- Keeps the three leads of one quadcopter motor together, and guards them from chafing and grass where they run along an arm.
- Leads: 1.7 mm over their silicone, side by side in a flat row at 2.7 mm pitch.
- Stretch to cover: about 20 mm, starting 32.5 mm from the motor axis.
- The arm's face is parallel to the row and 3.3 mm from its middle plane.
- It goes on before the lead ends are soldered, and must slide along by hand.
- No load beyond its own weight, vibration and knocks. 0 to 40 °C outdoors.
- Quantity: 6,000 a year.

Three leads in a row measure 2 x 2.7 + 1.7 = 7.1 mm by 1.7 mm. The sleeve is therefore a flat tube with an opening of 8.2 x 1.8 mm at its waist: it slides on, but holds the row flat. The leads alone carry it, so it needs no fixing on the arm.

TPU bends with the leads and doesn't cut their silicone. Moulding gives the thin flat section directly. The mould parts at the waist and two cores meet there, so the opening widens by half a degree towards both ends and the outside narrows by the same. The wider mouths also help when threading the leads.

The wall is 1 mm at the waist and about 0.8 mm at the ends. Outside it is 10.2 x 3.8 mm and 21 mm long; half its thickness is 1.9 mm, so it stays 1.4 mm clear of the arm.

CAD program (FreeCAD, mm):

```python
"""Lead sleeve."""

import math

import FreeCAD as App
import Part
from FreeCAD import Vector

SLEEVE_L = 21
SLEEVE_H = 10.2
SLEEVE_T = 3.8
SLEEVE_WALL = 0.8


def rounded_rectangle(length, width, radius, z):
    x, y = length / 2, width / 2
    cx, cy = x - radius, y - radius
    up = Vector(0, 0, 1)
    return Part.Wire([
        Part.makeLine(Vector(x, -cy, z), Vector(x, cy, z)),
        Part.makeCircle(radius, Vector(cx, cy, z), up, 0, 90),
        Part.makeLine(Vector(cx, y, z), Vector(-cx, y, z)),
        Part.makeCircle(radius, Vector(-cx, cy, z), up, 90, 180),
        Part.makeLine(Vector(-x, cy, z), Vector(-x, -cy, z)),
        Part.makeCircle(radius, Vector(-cx, -cy, z), up, 180, 270),
        Part.makeLine(Vector(-cx, -y, z), Vector(cx, -y, z)),
        Part.makeCircle(radius, Vector(cx, -cy, z), up, 270, 360),
    ])


def tapered_block(length, width, radius, height, taper):
    inset = height * math.tan(math.radians(taper))
    bottom = rounded_rectangle(length, width, radius, 0)
    top = rounded_rectangle(length - 2 * inset, width - 2 * inset, radius - inset, height)
    return Part.makeLoft([bottom, top], True, True)


outer = tapered_block(SLEEVE_H, SLEEVE_T, 1.4, SLEEVE_L / 2, 0.5)
inner = tapered_block(
    SLEEVE_H - 2 * SLEEVE_WALL - 0.4, SLEEVE_T - 2 * SLEEVE_WALL - 0.4, 0.5, SLEEVE_L / 2, -0.5
)
half = outer.cut(inner)
sleeve = half.fuse(half.mirror(Vector(0, 0, 0), Vector(0, 0, 1))).removeSplitter()

result = sleeve
Part.show(result)
```
